A wearable chair needs 40,000 of these a year to hide one end of its knee pin and keep clothing off it; it bears only knocks, in rain and sweat. It closes a recess in the knee's cheek, outlined (in mm) by a radius of 18 about the knee axis and one of 21.5 centred 72 away, 53° down and back, joined by tangents; the rim is 2.2 wide, the recess 5 deep, and the pin's head, 13 across, ends 1 below the rim's face. From that axis and face, the cheek offers a slot 6.2 wide up through the top of the rim, 1.75 to 4.05 deep, and a well 8.5 long, 9.4 high and 7.5 deep, centred 50.3 back and 64.9 down, which a hole for a 2.2 screw enters from the rear, 4 deep and 64 down, through a block 7 high that fills the recess from the well to the rim.

Nothing loads this cover, so plain PA6 without glass will do, injection moulded with its show face in the cavity. The plate follows the cheek's outline, 1.4 mm thick with a 1.2 mm rounded edge, and clears the pin's head by 1 mm.

One screw has to hold it, so the top end hooks in. A toe 5.6 mm wide reaches into the rim's slot. The cover is laid on 1.8 mm low, where the toe's tip is 15.4 mm above the axis and passes the rim's inner edge at 15.8 mm. Pushed up, the toe lies 1.4 mm under the rim. A tab of 8 by 7 mm goes into the well, which has room for the same slide, and a 1.75 mm pilot hole in it takes the screw from behind. A solid tab, 7 mm thick behind a 1.4 mm plate, would leave a sink mark in the show face. So the slide that cores the pilot hole also cores an opening right behind the plate, 5.2 mm high, 2 mm deep and as long as the tab, which leaves the tab on two legs of 0.9 mm. A solid toe, 2.3 mm thick at its root, would leave a sink mark too: the middle 3.8 mm of its width is left out right down to the plate, which makes it two hooks, each 0.9 mm wide.

A lip 2 mm deep centres the plate in the recess. It is set back 1.8 mm along its lower side for the slide, and left out at the toe and the tab.

The model, in FreeCAD:

```python
"""Cheek cover left."""

import math
import FreeCAD as App
import Part
from FreeCAD import Vector

DRAFT = 1
CHEEK_L, CHEEK_SLOPE, CHEEK_FRONT_R, CHEEK_REAR_R = 72, 53, 18, 21.5
CHEEK_Y = 27
CHEEK_RIM = 2.2
COVER_SCREW_Y = 23
COVER_SCREW_Z = -64
COVER_PILOT = 1.75
COVER_TAB_X, COVER_TAB_L, COVER_TAB_H, COVER_TAB_Y = 50.5, 8, 7, 19.8
COVER_LEG, COVER_CORE = 0.9, 2  # tab and toe meet the plate in legs so thin, against sink marks; depth of the opening between the tab's
COVER_T, COVER_LIP, COVER_LIP_H = 1.4, 1.2, 2
TOE_W, TOE_Y, TOE_Z, COVER_SLIDE = 5.6, (23.1, 25.1), (13.4, 17.2), 1.8  # the cover's toe slides up under the cheek's rim


def polar(r, angle):
    return Vector(r * math.cos(math.radians(angle)), 0, r * math.sin(math.radians(angle)))


def cheek_outline(inset=0, y=-CHEEK_Y):
    """Two circles and their tangents, from the knee down and back."""
    r0, r1 = CHEEK_FRONT_R - inset, CHEEK_REAR_R - inset
    tangent = math.degrees(math.acos((r0 - r1) / CHEEK_L))
    front = Vector(0, y, 0)
    rear = front + polar(CHEEK_L, -CHEEK_SLOPE)
    a = [front + polar(r0, t - CHEEK_SLOPE) for t in (tangent, 180, -tangent)]
    b = [rear + polar(r1, t - CHEEK_SLOPE) for t in (-tangent, 0, tangent)]
    return Part.Wire([
        Part.Arc(*a).toShape(),
        Part.LineSegment(a[2], b[0]).toShape(),
        Part.Arc(*b).toShape(),
        Part.LineSegment(b[2], a[0]).toShape(),
    ])


def lip_block(inset):
    """The cheek's outline less the room for the slide, as high as the lip."""
    block = Part.Face(cheek_outline(inset)).extrude(Vector(0, COVER_LIP_H, 0))
    return block.common(block.translated(Vector(0, 0, COVER_SLIDE)))


def tab_outline(inset, y):
    x, z = COVER_TAB_L / 2 - inset, COVER_TAB_H / 2 - inset
    corners = [(-x, -z), (x, -z), (x, z), (-x, z), (-x, -z)]
    return Part.makePolygon([Vector(COVER_TAB_X + dx, y, COVER_SCREW_Z + dz) for dx, dz in corners])


def make_cheek_cover_left():
    """Hides the knee pin. It is laid on and pushed up, so that its toe passes under the cheek's rim; a screw from the rear, through the cheek, holds its tab.
    Origin on the knee axis, 27 inside the rim's face; x points to the rear, z up and -y out of the cheek."""
    outside = -CHEEK_Y - COVER_T
    plate = Part.makeLoft([cheek_outline(), cheek_outline(COVER_T * math.tan(math.radians(3)), outside)], True, True)
    plate = plate.makeFillet(1.2, [e for e in plate.Edges if e.CenterOfMass.y < outside + 0.01])

    lip = lip_block(CHEEK_RIM + 0.2).cut(lip_block(CHEEK_RIM + 0.2 + COVER_LIP))
    lip = lip.cut(Part.makeBox(24, 10, 26, Vector(COVER_TAB_X + 10 - 12, -CHEEK_Y - 2, COVER_SCREW_Z - 13)))
    lip = lip.cut(Part.makeBox(TOE_W + 4, 10, 12, Vector(-(TOE_W + 4) / 2, -CHEEK_Y - 2, CHEEK_FRONT_R - 6)))

    (y0, y1), (z0, z1) = TOE_Y, TOE_Z
    points = [(-CHEEK_Y, z0 - 0.3), (-y0, z0), (-y0, z1), (0.4 - y1, z1), (-y1, z1 - 0.5), (-y1, z1 - COVER_SLIDE), (-CHEEK_Y, z1 - COVER_SLIDE)]
    profile = Part.makePolygon([Vector(-TOE_W / 2, y, z) for y, z in points + points[:1]])
    toe = Part.Face(profile).extrude(Vector(TOE_W, 0, 0))
    gap = TOE_W - 2 * COVER_LEG
    toe = toe.cut(Part.makeBox(gap, 10, 6, Vector(-gap / 2, -CHEEK_Y, sum(TOE_Z) / 2 - 3)))  # leaves two hooks

    tab_inset = (CHEEK_Y - COVER_TAB_Y) * math.tan(math.radians(DRAFT))
    tab = Part.makeLoft([tab_outline(0, -CHEEK_Y), tab_outline(tab_inset, -COVER_TAB_Y)], True, True)
    x = COVER_TAB_X - (COVER_TAB_L + 1) / 2
    tab = tab.cut(Part.makeCylinder(COVER_PILOT / 2, COVER_TAB_L + 1, Vector(x, -COVER_SCREW_Y, COVER_SCREW_Z), Vector(1, 0, 0)))
    core = COVER_TAB_H - 2 * COVER_LEG
    tab = tab.cut(Part.makeBox(COVER_TAB_L + 1, COVER_CORE, core, Vector(x, -CHEEK_Y, COVER_SCREW_Z - core / 2)))  # cored by the pilot hole's slide

    return plate.fuse([lip, toe, tab]).removeSplitter()


result = make_cheek_cover_left()
Part.show(result)
```
